Under the cylinder of a knee damper sits a part with two jobs: it stores the oil that the piston rod displaces, and it hangs the damper on its lower pivot.

Datum: the pivot axis, upward along the damper.
- Two 9.98 mm pins enter from the sides, from 8.2 mm off the middle outward. The bearing rings stand 38.4 mm apart.
- Cylinder: lower face at 33 mm, thread M22 x 1 there, then a 20 mm bore up to a wall at 47.5 mm. A 3 mm oil way enters the side of that bore at 46 mm and must stay open. The joint must be oil-tight, and turned to the right angle before locking with a 4 mm high nut.
- Inside, a 16 mm piston, 7 mm long, has its top at 41.5 mm and needs 19 mm of downward travel to a stop, and 6 mm upward to the cylinder's wall.
- Its spring is 14.6 mm across and 46 long as fitted. The space round it must breathe.
- An electronics strip passes underneath, 16 mm from the axis, as the damper swings.
- Axial load 7.6 kN; oil at 5 bar.
- 3,000 a year.

The oil pressure is small; the 7.6 kN between cylinder and pivot sizes this part. It is turned from 7075-T6, with bore, spigot and thread in one chucking so that they run true, and the trunnion is milled afterwards.

The trunnion is 38 mm long and 19 across, with 0.2 mm of play to each ring. A 9.95 mm bore grips the pins over 9.9 mm, between its own lead-in of 0.4 mm and the 0.5 mm one on their tips. Each takes 3.8 kN in the middle of its ring's 6 mm bush, 3.6 mm outside this grip, and so tilts in its bore: the mean pressure is 38 MPa, but at the grip's outer end it is 3,800 × (6 × 3.6 + 4 × 9.9) / (9.98 × 9.9²) = 238 MPa. 7075-T6 yields at about 500, so it holds. The pins stop short of the spring, so it can run down between them.

Above, the tube is 20 mm outside and 16 inside: 7,600 N on 113 mm² make 67 MPa. The M22 x 1 thread starts at 28 mm, which leaves room for the lock nut. A spigot above it carries an O-ring and ends at 44.6 mm. There it covers only the lowest 0.1 mm of the 3 mm oil way, and still holds the piston's seal: with the piston against the wall, the seal's groove ends at 44 mm, just below the bore's lead-in at 44.2 mm.

The 16 mm bore ends at 15.5 mm in a step, the piston's stop. Below it a 15 mm bore guides the spring to a floor at -11.5 mm, with a 2 mm vent. The nose is only 17 mm across and ends at -13 mm, so its corners swing clear of the strip.

CAD program (OpenSCAD, mm):

```openscad
// Reservoir.

$fn = 96;
eps = 0.01;

TIGHT = 0.03;
LEAD_IN = 0.4;

BODY_LOW = 33;
RESERVOIR_THREAD = 22;
RESERVOIR_GRIP = 5;
RESERVOIR_SEAT = 20;
RESERVOIR_TOP = 44.6;
RESERVOIR_BORE = 16;
RESERVOIR_STEP = 15.5;
RESERVOIR_D = 20;
RESERVOIR_SEAL = [42.6, 1.5, 18.4];  // for an O-ring of 1 mm cord: place, width, root
RESERVOIR_THREAD_LOW = 28;
SPRING_ROOM = 15;
RESERVOIR_FLOOR = -11.5;
RESERVOIR_NOSE = [17, -13, 0.8];  // the nose under the trunnion: across, end, chamfer
TRUNNION = [19, 38, 40, 9];  // across, along the pivot, over the corners, half height
RESERVOIR_VENT = 2;
JOURNAL = 9.98;
SIDES = [-1, 1];

across = TRUNNION[0];
along = TRUNNION[1];
half = TRUNNION[3];
waist = RESERVOIR_THREAD_LOW - half;

// Half the section of the round parts, from the nose up through the trunnion.
RESERVOIR_OUT = [
    [0, RESERVOIR_NOSE[1]],
    [RESERVOIR_NOSE[0] / 2 - RESERVOIR_NOSE[2], RESERVOIR_NOSE[1]],
    [RESERVOIR_NOSE[0] / 2, RESERVOIR_NOSE[1] + RESERVOIR_NOSE[2]],
    [RESERVOIR_NOSE[0] / 2, half],
    [RESERVOIR_THREAD / 2, half],
    [RESERVOIR_THREAD / 2, BODY_LOW + RESERVOIR_GRIP - 0.5],
    [(RESERVOIR_SEAT - 0.1) / 2, BODY_LOW + RESERVOIR_GRIP + 0.5],
    [(RESERVOIR_SEAT - 0.1) / 2, RESERVOIR_TOP - 0.3],
    [RESERVOIR_SEAT / 2 - 0.35, RESERVOIR_TOP],
    [0, RESERVOIR_TOP]
];

// A bore along z.
module bore(d, low, high) {
    translate([0, 0, low])
        cylinder(h = high - low, d = d);
}

// The lead-in of a bore that opens upwards at z = 0.
module mouth(d) {
    translate([0, 0, -2 * LEAD_IN])
        cylinder(h = 2 * LEAD_IN + eps, r1 = d / 2 - LEAD_IN, r2 = d / 2 + LEAD_IN + eps);
}

// A bore along y through a piece that is twice half wide, with a lead-in at both ends.
module seat_across(d, half) {
    rotate([90, 0, 0])
        bore(d, -half - eps, half + eps);
    for (side = SIDES)
        rotate([side * 90, 0, 0])
            translate([0, 0, half])
                mouth(d);
}

// The section of a turned groove centred on z, between two diameters.
module groove(z, width, root, rim) {
    translate([root / 2, z - width / 2])
        square([(rim - root) / 2, width]);
}

module turned() {
    rotate_extrude()
        difference() {
            polygon(RESERVOIR_OUT);
            groove(half + waist / 2, waist, RESERVOIR_D, RESERVOIR_THREAD + 1);
            groove(RESERVOIR_SEAL[0], RESERVOIR_SEAL[1], RESERVOIR_SEAL[2], RESERVOIR_THREAD);
        }
}

module trunnion() {
    translate([0, 0, -half])
        linear_extrude(height = 2 * half)
            intersection() {
                circle(d = TRUNNION[2]);
                square([across, along], center = true);
            }
}

module reservoir() {
    difference() {
        union() {
            turned();
            trunnion();
        }
        bore(RESERVOIR_BORE, RESERVOIR_STEP, RESERVOIR_TOP + eps);
        bore(SPRING_ROOM, RESERVOIR_FLOOR, RESERVOIR_TOP + eps);
        translate([0, 0, RESERVOIR_TOP])
            mouth(RESERVOIR_BORE);
        seat_across(JOURNAL - TIGHT, along / 2);
        bore(RESERVOIR_VENT, RESERVOIR_NOSE[1] - eps, RESERVOIR_FLOOR + eps);  // vents the spring's room
    }
}

reservoir();
```
